- Closes the back of a toy robot's turning face drum.
- Datum: the drum's axis, at the robot's middle; y aft, z up.
- The front half ends at y 0. Its edge is an oblong 55 wide, from z -8.9 to 11.8.
- It has press sockets for 2.6 mm pegs at x ±6, z 2, 4.7 deep.
- Its journals, 4.4 across, start at x ±26.3 and lie half behind the seam.
- Seats for two eyes stick out behind the seam at x ±16: 8 wide, 4 deep, from z -8.9 up to -6.4.
- The whole drum turns about 110 degrees inside a radius of 13.2.
- No load but handling. Should look like one body with the front half.
- Yearly quantity 60,000.

This is a cap, so it carries only what holds it on and lets the other half's features through. It repeats the front's oblong edge at the seam and goes back 11 mm. The upper rear corner would foul the turning circle if it were square: 11 and 11.8 mm put it 16 mm from the axis. Rounded to 8 mm, it comes to 12.8.

Walls are 1.5 mm, in ABS so that colour and gloss match the front. The lower edge is notched 8.3 mm wide for each eye seat, and both ends have slots that clear the journals by 0.15 mm.

Two posts, 3.8 mm across, run forward from the back wall to the seam. Their 2.6 mm pegs stand out another 4.5 mm and press into the front's sockets, so no screw shows. All of it draws straight fore and aft, and the mould needs no slides.

The model, in FreeCAD:

```python
"""Drum rear."""

import math

import FreeCAD as App
import Part
from FreeCAD import Vector

SIDES = (1, -1)  # left, right
DRAFT = 0.6
PEG_D = 2.6
JOURNAL_D = 4.4
DRUM_X, DRUM_FLAT, DRUM_TOP, DRUM_BACK = 27.5, 8.9, 11.8, 11
DRUM_PEGS = [(-6, 2), (6, 2)]
EYE_X = 16

Y = Vector(0, 1, 0)


def narrowing(length):
    """What the mould's draft takes off each side over a length."""
    return length * math.tan(math.radians(DRAFT))


def block(x, y, z):
    """A pocket between two x, y and z. Along y, the first is its root and the second its tip."""
    d = narrowing(y[1] - y[0])
    return Part.makeWedge(x[0], y[0], z[0], z[0] + d, x[0] + d,
                          x[1], y[1], z[1], z[1] - d, x[1] - d)


def peg(root, to, d):
    """A round boss of diameter d at its root, to the coordinate `to` along y."""
    length = abs(to - root.y)
    way = Y if to > root.y else -Y
    return Part.makeCone(d / 2, d / 2 - narrowing(length), length, root, way)


def dowel(root, to, d=PEG_D):
    """A straight peg for a press fit, with its lead-in."""
    pin = Part.makeCylinder(d / 2, root.y - to, root, -Y)
    tip = [e for e in pin.Edges if abs(e.CenterOfMass.y - to) < 1e-3]
    return pin.makeChamfer(0.3, tip)


def about(middle, half):
    return middle - half, middle + half


def drum_body(depth, corner, inset=0):
    """Half of the drum, from its seam at y = 0."""
    depth = depth - inset
    r = (DRUM_TOP + DRUM_FLAT) / 2 - inset
    tip = r - narrowing(depth)
    x = DRUM_X - inset - r
    z = (DRUM_TOP - DRUM_FLAT) / 2

    middle = Part.makeWedge(-x, 0, z - r, z - tip, -x,
                            x, depth, z + r, z + tip, x)
    ends = []
    for s in SIDES:
        section = Part.Face(Part.makePolygon([
            Vector(s * x, 0, z),
            Vector(s * x, 0, z + s * r),
            Vector(s * x, depth, z + s * tip),
            Vector(s * x, depth, z),
            Vector(s * x, 0, z),
        ]))
        ends.append(section.revolve(Vector(s * x, 0, z), Y, 180))
    half = middle.multiFuse(ends).removeSplitter()
    rim = [e for e in half.Edges if abs(e.CenterOfMass.y - depth) < 1e-3]
    return half.makeFillet(corner - inset, rim)


drum = drum_body(DRUM_BACK, 8).cut(drum_body(DRUM_BACK, 8, 1.5))
for s in SIDES:
    drum = drum.cut(block(about(s * EYE_X, 4.15), (0, 4.15), (-DRUM_FLAT - 1, -DRUM_FLAT + 2.7)))
    drum = drum.cut(block(about(s * (DRUM_X - 1), 2), (0, JOURNAL_D / 2 + 0.15), about(0, JOURNAL_D / 2 + 0.15)))  # clears the journal
for x, z in DRUM_PEGS:
    drum = drum.fuse(peg(Vector(x, DRUM_BACK - 1, z), 0, 3.8))
    drum = drum.fuse(dowel(Vector(x, 0, z), -4.5))

result = drum.removeSplitter()
Part.show(result)
```
